Close the rear of a submerged ABS motor housing, for good, and let its cable out watertight: 20,000 a year. Depths run inward from the housing's rim, positions from its axis. The bore is 21.1 mm across at the rim, 20.9 from 0.3 deep, and narrows by 0.6° a side. The motor's back lies 5.6 deep, give or take its length tolerance, and must be held forward. On it are a boss 10 across, a shaft end 3.6 high, flats at y = ±7.05 and terminals at x = ±6.6. The 2.1 mm cable leaves at x = 3.4, y = 3.8. Inside it carries a crimped stop, 4.8 × 2.6 mm, good for 40 N of pull. Silicone sealant is pressed in from outside.

The cap is bonded to ABS, so it is moulded in ABS too. A skirt enters the bore with 0.1 mm a side for adhesive. A flange 21.8 mm across stops on the rim and sets the depth.

Two ribs, 5.3 to 9.5 mm from the axis along y, press on the motor's back. There they clear both the 10 mm boss and the terminals. They end 0.4 mm short of a motor of nominal length, and on them stand small cones 0.7 mm high. On such a motor the cones crush by 0.3 mm, and on a long one by more, so the flange still seats and the motor stays tight. Cones of 0.4 mm would only just touch a nominal motor, and a shorter one would be loose by all that it lacks. These take any motor from 0.3 mm short, which their tips just meet, to 0.3 mm long, which crushes them to 0.1 mm. Because they push back, the cap is held down on the rim until the adhesive has set.

The cable's hole is 3.2 mm, smaller than the 4.8 mm stop, which therefore bridges it and takes the pull instead of the solder joints. Round the hole outside stands a cup 1 mm high with a 3.6 mm bore. Sealant pressed in there runs past the cable and beds the stop inside. The floor is 1.2 mm thick.

CAD program (CadQuery, mm):

```python
"""Pump cap. z runs inward from the flange's outer face; the housing's rim, from which the brief counts depths, is at z = 0.8."""

import math
import cadquery as cq

MOTOR_D, MOTOR_FLATS, MOTOR_L = 20.1, 15.1, 25
WALL = 1.2
DRAFT = 0.8
LEAD_IN, ROOT_R = 0.3, 0.4
RIM_Z = 0.8
MOTOR_BACK_Z = 6.4  # leaves room for the shaft's end, the cable's stop and its cores
MOTOR_Z = MOTOR_BACK_Z + MOTOR_L
MOTOR_PLAY = 0.2  # round the can; its boss centres the motor
BORE_R = (MOTOR_D + MOTOR_PLAY) / 2
BORE_SLOPE = math.tan(math.radians(0.6))
BORE_MOUTH = BORE_R + (MOTOR_Z - RIM_Z) * BORE_SLOPE
RIB_T = 1.3
CAP_R = 10.9  # its flange stops on the body's rim
SKIRT_Z, CAP_GLUE = 4.6, 0.1
CAP_RIB_Y, CRUSH_H = (5.3, 9.5), 0.7
MOTOR_SHORT = 0.3  # the cones reach this far past a nominal motor's back, to meet a short one
CABLE_AT = (3.4, 3.8)
GLAND_D, GLAND_BORE, GLAND_H = 5.4, 3.6, 1
CABLE_HOLE = 3.2

skirt_root = BORE_MOUTH - CAP_GLUE
skirt_end = skirt_root - (SKIRT_Z - RIM_Z) * BORE_SLOPE
rib_top = MOTOR_BACK_Z + MOTOR_SHORT - CRUSH_H

cap = (
    cq.Workplane("XZ")
    .polyline([(0, 0), (CAP_R - 0.05, 0), (CAP_R, RIM_Z), (skirt_root, RIM_Z), (skirt_end, SKIRT_Z - LEAD_IN), (skirt_end - LEAD_IN, SKIRT_Z),
               (skirt_root - WALL + 0.1, SKIRT_Z), (skirt_root - WALL, WALL), (0, WALL)])
    .close()
    .revolve(360, (0, 0, 0), (0, 1, 0))
    .edges(cq.selectors.NearestToPointSelector((0, 0, 0)))
    .fillet(ROOT_R)
    .edges(cq.selectors.NearestToPointSelector((0, 0, WALL)))
    .fillet(ROOT_R)
)

# two ribs hold the motor against the bulkhead
ribs = (
    cq.Workplane("XY", origin=(0, 0, WALL))
    .rarray(1, sum(CAP_RIB_Y), 1, 2)
    .rect(RIB_T, CAP_RIB_Y[1] - CAP_RIB_Y[0])
    .extrude(rib_top - WALL, taper=DRAFT)
)
cap = cap.union(ribs)

# their tips crush as far as the motor's length asks
tip_y = (CAP_RIB_Y[0] + MOTOR_FLATS / 2 - 0.5) / 2
for y in (-tip_y, tip_y):
    cap = cap.union(cq.Solid.makeCone(RIB_T / 2.5, RIB_T / 4, CRUSH_H, pnt=cq.Vector(0, y, rib_top)))

# the cup that holds the cable's sealant
cup = cq.Solid.makeCone(GLAND_D / 2 - 0.1, GLAND_D / 2, GLAND_H, pnt=cq.Vector(*CABLE_AT, -GLAND_H))
cap = (
    cap.union(cup)
    .edges(cq.selectors.NearestToPointSelector((*CABLE_AT, 0)))
    .fillet(ROOT_R)
    .cut(cq.Workplane("XY").pushPoints([CABLE_AT]).circle(GLAND_BORE / 2).extrude(-GLAND_H))
    .cut(cq.Workplane("XY").pushPoints([CABLE_AT]).circle(CABLE_HOLE / 2).extrude(WALL))
)

result = cap
```
